Inside the dry, sealed unit of a pool robot, a pump motor hangs under a moulded lid. No screw may pass through the lid, so the motor needs a part between the two.

Use the motor's axis and front face as datum. The face has two M4 threads at Y ±14.5 and a centring boss 17.5 mm across and 4.5 mm high. The boss must still enter the lid by at least 2 mm, as the lid centres the motor on its shaft seals. The can is 42 mm across, 44.5 mm further down. The lid offers four blind bosses, 8 mm across, at X ±13, Y ±27, for 3.5 mm tapping screws with 6.6 mm heads, driven from the motor's side. The bosses stand 4 mm down from the lid's underside. The rim of the lid's centring socket, 20.5 mm across, ends 0.3 mm short of them.

The motor weighs 0.35 kg and gives 0.084 N·m at most. 50,000 a year.

A flat plate is enough: the motor screws to its middle and the plate screws to the lid's bosses. At 30 mm from the axis, 0.084 N·m puts only 0.084 / 0.030 / 4 = 0.7 N on each outer screw, so thickness is set by the boss. A 2 mm plate leaves 2.5 mm of it standing above the steel, and 2.2 mm of that enters the lid. The motor's M4 pan heads, 8 mm across and 3.1 mm high, fit in the 4 mm between plate and lid and pass the socket's rim by 0.25 mm.

The plate is 40 × 68 mm with 7 mm corners, which leaves 5 mm of steel outside the 3.9 mm outer holes. Their screw heads clear the widest part of the can by 4 mm, so a driver reaches them with the motor in place.

The centre hole is 17.7 mm, loose on the boss, because the lid does the centring. Between it and the 4.5 mm motor holes 3.4 mm remains, enough to pierce cleanly.

Galvanised strip needs no later coating in a dry space, and one stroke blanks and pierces the part.

The part in FreeCAD (millimetres):

```python
"""Motor mount."""

import FreeCAD as App
import Part
from FreeCAD import Vector

TAP_CLEAR = 3.9
MOTOR_BOSS_D = 17.5
MOTOR_SCREW_Y = 14.5
MOUNT_T, MOUNT_W, MOUNT_L, MOUNT_CORNER = 2, 40, 68, 7
MOUNT_HOLES = [(x, y) for x in (13, -13) for y in (27, -27)]

plate = Part.makeBox(MOUNT_W, MOUNT_L, MOUNT_T, Vector(-MOUNT_W / 2, -MOUNT_L / 2, 0))
corners = [e for e in plate.Edges if abs(e.CenterOfMass.z - MOUNT_T / 2) < 1e-6]
plate = plate.makeFillet(MOUNT_CORNER, corners)

holes = [Part.makeCylinder(MOTOR_BOSS_D / 2 + 0.1, MOUNT_T + 2, Vector(0, 0, -1))]
for y in (MOTOR_SCREW_Y, -MOTOR_SCREW_Y):
    holes.append(Part.makeCylinder(4.5 / 2, MOUNT_T + 2, Vector(0, y, -1)))
for x, y in MOUNT_HOLES:
    holes.append(Part.makeCylinder(TAP_CLEAR / 2, MOUNT_T + 2, Vector(x, y, -1)))

result = plate.cut(holes)
Part.show(result)
```
